Below a hoist's rope, a steel yoke lets the handle's 17 mm shaft journal turn freely by hand. Two thrust ball bearings take the weight and any upward push, but their washers sit loosely in the yoke and don't centre the shaft. Something has to do that in the yoke's 21 mm bore, within the 7 mm between the two bearings, which have 0.1 mm of end play in all. The side load is up to 265 N, when a push on the handle tows the crane along by its rope; turning is slow and occasional, with a little grease. We build 500 a year.

A plain bush is enough for slow turning: 265 N over 17 mm by about 6.2 mm of length is 2.5 MPa, which bronze bears easily. Phosphor bronze runs well on a steel journal and survives if the grease dries out.

The yoke and the shaft leave a 2 mm wall and 7 mm of length, so what remains to choose is the fits. The outside is turned to 21.04 mm, a 0.04 mm press that keeps the bush from turning in the yoke. Pressing also squeezes the bore. I therefore bore it 17.1 mm, and expect it to close by about the same 0.04 mm to a running fit of some 0.06 mm.

All four edges have a 0.3 mm chamfer, which leads the bush into the yoke and the shaft into the bush. It is turned and parted off from bar.

The bush is 6.8 mm long, within 0.1 mm, and is pressed in below both faces of the yoke's bore. A 7 mm bush would fill the whole gap. One turned more than 0.1 mm too long would then take up the bearings' end play, and the handle would turn stiffly.

The part in build123d (millimetres):

```python
"""Swivel bush."""

from math import hypot
from build123d import *

THRUST = (17, 30, 9)
THRUST_Z = (1, 17)
SWIVEL_BUSH_D = 21


def outline(points, plane=Plane.XY):
    """A polygon; a third number rounds that corner."""
    corners = [p[:2] for p in points]
    if sum(a[0] * b[1] - a[1] * b[0] for a, b in zip(corners, corners[1:] + corners[:1])) < 0:
        corners.reverse()
    with BuildSketch(plane) as sketch:
        Polygon(*corners, align=None)
        for x, y, radius in (p for p in points if len(p) > 2):
            fillet(sketch.vertices().sort_by_distance((x, y, 0))[0], radius)
    return sketch.sketch


def stepped(start, outside, inside=(), plane=Plane.XZ, edge=0.5, sharp=()):
    """Half the section of a turned piece: steps (diameter, where it ends), with a lead-in on each edge that stands out.
    sharp: the outside steps that are clip grooves."""
    def side(steps, out):
        points, z = [], start
        for k, (d, end) in enumerate(steps):
            r = d / 2
            first, last = (min(edge, out * (d - steps[n][0]) / 2) if 0 <= n < len(steps) else edge for n in (k - 1, k + 1))
            first, last = (0 if out > 0 and n in sharp else c for n, c in ((k - 1, first), (k + 1, last)))
            points += [(r - out * first, z), (r, z + first)] if first > 0.1 and d else [(r, z)]
            points += [(r, end - last), (r - out * last, end)] if last > 0.1 and d else [(r, end)]
            z = end
        return [p for p, q in zip(points, [None, *points]) if q is None or hypot(p[0] - q[0], p[1] - q[1]) > 1e-6]
    return outline(side(outside, 1) + side(inside or [(0, outside[-1][1])], -1)[::-1], plane)


bore = THRUST[0] + 0.1
d = SWIVEL_BUSH_D + 0.04
length = THRUST_Z[1] - THRUST_Z[0] - THRUST[2] - 0.2  # short of the gap, to stay off both bearings' washers
edge = 0.3

with BuildPart() as piece:
    revolve(stepped(0, [(d, length)], [(bore, length)], edge=edge), Axis.Z)

result = piece.part
```
